This shaft drives a cable reel and carries it from one side only. Distances run outward from the gearbox's mouth. Inside is a hollow shaft, 35 mm bore, 140 mm long, with a 10 x 3.3 mm keyway; an 82 mm cap with an M10 screw closes its far end.

The welded reel has two hubs. The first, 40 mm bore with a 12 x 3.3 mm keyway, sits from 63 to 143 mm. The second, 35 mm bore, sits from 293 to 353 mm. At 76 and 340 mm an M12 screw with an 8.5 mm dog points inward, a quarter turn from the keyway; welding scatters both by about 1 mm. The reel is changed whole, with its line on it: it hangs in a hoist's sling while one person guides it on and off the free end.

Full reel: 2,160 N at 208 mm. Line: 1,270 N at 308 mm, at right angles to the weight. The drive gives 190 N m at up to 93 rpm. We make 200 a year.

Weight and pull bend the shaft at the gearbox's mouth with 449 and 391 N m, together 595 N m. On 34.96 mm that is 142 MPa, reversed at every turn, so I turn it from 42CrMo4. The gearbox keyseat ends 20 mm inside the mouth, which leaves that section fully round.

A 48 mm collar fills the 63 mm up to the first hub and sets the reel's place. It also stops the shaft against the hollow shaft, and the cap on the M10 thread holds it from the other end.

The first hub's seat is 39.92 mm and the outer stub 34.92 mm. The 40 mm bore therefore passes loosely over the stub, and a 15 mm ramp lifts it onto its seat.

The reel slides over its key, so an M4 screw holds that key down. The dogs enter flat-floored holes, 11 mm wide and about 5.5 mm deep, whose 1.25 mm of play each way takes up the welding scatter.

The model, in CadQuery:

```python
"""Reel shaft. Keyed shaft 35 for worm box 090, a collar, keyed shaft 40 for the drum hub, and a plain stub for the outboard hub.
It lies along z, its free end toward +z; the gearbox's mouth is at z = 52."""

import cadquery as cq

TAP_DRILLS = {4: 3.3, 6: 5, 10: 8.5, 12: 10.2}
QUILL_L = 140
GEAR_Y = -18
CLEAR_W = 200
RIM_D = 20
INBOARD_Y = 150
OUTBOARD_Y = INBOARD_Y + CLEAR_W + RIM_D
HUB_OUT = 35
HUB_BORE = 35
DRUM_HUB_BORE, DRUM_HUB_IN = 40, 45
END_FLOAT = 0.2  # the cap is screwed hard onto the shaft's end, just clear of the hollow shaft
QUILL_PLAY, HUB_PLAY = 0.04, 0.08
SHAFT_D, SHAFT_BEVEL, SHAFT_FROM, SHAFT_TO = HUB_BORE - QUILL_PLAY, 1.5, GEAR_Y - QUILL_L / 2 - END_FLOAT, 468
COLLAR_D, COLLAR_BEVEL, COLLAR_ROOT = 48, 0.5, 1.5
COLLAR_FROM, COLLAR_TO = GEAR_Y + QUILL_L / 2, INBOARD_Y - HUB_OUT
JOURNAL_D, JOURNAL_TO, JOURNAL_RAMP = DRUM_HUB_BORE - HUB_PLAY, INBOARD_Y + DRUM_HUB_IN, 15  # the ramp lifts the drum hub onto its seat
STUB_D = HUB_BORE - HUB_PLAY
CENTRE_D, CENTRE_MOUTH, CENTRE_DEPTH, CENTRE_ANGLE = 5, 10.6, 12, 60  # DIN 332 A5
CAP_SCREW_D, CAP_THREAD_L, CAP_DRILL_L, CAP_MOUTH = 10, 25, 32, 13.2
KEY_WS = {HUB_BORE: 10, DRUM_HUB_BORE: 12}
KEY_H = 8
KEY_SEAT = 5
KEYSEAT_GRIP = 0.03
GEAR_KEY_L, FEATHER_KEY_L, FEATHER_KEY_Y = 100, 70, (COLLAR_TO + JOURNAL_TO) / 2
KEYSEATS = [(GEAR_Y, GEAR_KEY_L, HUB_BORE), (FEATHER_KEY_Y, FEATHER_KEY_L, DRUM_HUB_BORE)]
KEY_SCREW_D = 4
KEY_THREAD_L = 7
KEY_DRILL_L = 10
DOG_L = 6
HUB_SCREW_AT, DOG_HOLE, DOG_DEPTH = 22, 11, 5.5  # the dog is tightened on the flat floor of a hole in the shaft, which has room for the weldment's scatter
DOG_HOLES = [(INBOARD_Y - HUB_SCREW_AT, DRUM_HUB_BORE / 2 - DOG_DEPTH), (OUTBOARD_Y + HUB_SCREW_AT, HUB_BORE / 2 - DOG_DEPTH)]

KEY_SEATINGS = [cq.Plane((KEY_SEAT - bore / 2, 0, place), (0, 0, 1), (-1, 0, 0)) for place, _, bore in KEYSEATS]


def is_collar_root(edge):
    return edge.radius() < COLLAR_D / 2 - 0.1 and any(abs(edge.Center().z - place) < 0.1 for place in (COLLAR_FROM, COLLAR_TO))


steps = [(SHAFT_D, SHAFT_FROM), (SHAFT_D, COLLAR_FROM), (COLLAR_D, COLLAR_FROM), (COLLAR_D, COLLAR_TO), (JOURNAL_D, COLLAR_TO), (JOURNAL_D, JOURNAL_TO),
         (STUB_D, JOURNAL_TO + JOURNAL_RAMP), (STUB_D, SHAFT_TO)]
shaft = (
    cq.Workplane("XZ")
    .polyline([(0, SHAFT_FROM), *[(diameter / 2, place) for diameter, place in steps], (0, SHAFT_TO)])
    .close()
    .revolve(360, (0, 0), (0, 1))
    .edges("<Z or >Z")
    .chamfer(SHAFT_BEVEL)
)
shaft = shaft.edges("%CIRCLE").filter(is_collar_root).fillet(COLLAR_ROOT)
shaft = shaft.edges(cq.selectors.RadiusNthSelector(-1)).chamfer(COLLAR_BEVEL)

for seating, (_, length, bore) in zip(KEY_SEATINGS, KEYSEATS):
    shaft = shaft.cut(cq.Workplane(seating).slot2D(length, KEY_WS[bore] - KEYSEAT_GRIP).extrude(KEY_H))

# M4
for diameter, depth in [(TAP_DRILLS[KEY_SCREW_D], KEY_DRILL_L), (KEY_SCREW_D, KEY_THREAD_L)]:
    shaft = shaft.copyWorkplane(cq.Workplane(KEY_SEATINGS[1])).hole(diameter, depth)

for place, floor in DOG_HOLES:
    shaft = shaft.cut(cq.Workplane("XZ", origin=(0, floor, place)).circle(DOG_HOLE / 2).extrude(-DOG_L))

# centre hole tapped M10 for the cap
shaft = (
    shaft.faces("<Z")
    .workplane(origin=(0, 0, 0))
    .cskHole(TAP_DRILLS[CAP_SCREW_D], CAP_MOUTH, CENTRE_ANGLE, CAP_DRILL_L)
    .faces("<Z")
    .workplane(origin=(0, 0, 0))
    .hole(CAP_SCREW_D, CAP_THREAD_L)
)
shaft = shaft.faces(">Z").workplane(origin=(0, 0, 0)).cskHole(CENTRE_D, CENTRE_MOUTH, CENTRE_ANGLE, CENTRE_DEPTH)

result = shaft
```
